Users of a mask aligner set X and Y by hand with two micrometer heads, and must place the wafer within 2 µm. The bare thimble is too small for that, so each head gets a larger grip.

- Datum: the spindle axis and the inner end of the thimble's plain part, which is 19 mm in diameter and 17 mm long.
- One turn moves the slide 0.5 mm, against at most 18 N of spring force.
- The grip must come off again, and must not slip or mark the scale further in.
- A 60 mm spinner plate, 3 mm thick, is fixed to the outer face with three M2.5 x 8 screws on a 52 mm circle.
- The nearest surface is 48 mm from the axis.
- Bare or gloved fingers. Two a machine, so 60 a year.

What counts is how far the finger moves for 2 µm. At 0.5 mm a turn that is 2 / 500 x 360 = 1.4° of rotation: 0.24 mm at the 19 mm thimble, but 0.75 mm at a 60 mm rim. A finger can feel and stop the second, so the knob is 60 mm in diameter, which also matches the spinner plate.

It is a plain ring turned from aluminium 6061-T6 and anodised black. The bore covers the thimble's whole 17 mm and leaves the scale free. At 19 mm it would have no play on the 19 mm thimble, and the knob couldn't be counted on to slide on and off. So it is 19.04 mm, and must measure 19.02 to 19.05 mm after anodising. One radial M4 hole takes a set screw, so the knob can be removed.

The three M2.5 holes in the outer face are 8 mm deep, where the screws need 5 mm. The set screw's hole lies midway between two of them, 60° from each, so they don't meet. The 60 mm rim has a 1 mm chamfer at its inner end.

The part in CadQuery (millimetres):

```python
"""Slide knob."""

import cadquery as cq

KNOB_D = 60
KNOB_T = 17
KNOB_SET_ANGLE, KNOB_SET_Z = -30, 7
THIMBLE_D = 19
RUN = 0.04  # the bore is so much over the thimble, after anodising

knob = (
    cq.Workplane("XY")
    .circle(KNOB_D / 2)
    .circle((THIMBLE_D + RUN) / 2)
    .extrude(KNOB_T)
    .faces("<Z")
    .edges(cq.selectors.RadiusNthSelector(-1))
    .chamfer(1)
    .faces(">Z")
    .workplane(origin=(0, 0, KNOB_T))
    .polarArray(52 / 2, 30, 360, 3)
    .hole(2.5, 8)
)

set_hole = (
    cq.Workplane("YZ", origin=(0, 0, KNOB_SET_Z))
    .circle(4 / 2)
    .extrude(KNOB_D / 2)
    .rotate((0, 0, 0), (0, 0, 1), KNOB_SET_ANGLE)
)

result = knob.cut(set_hole)
```
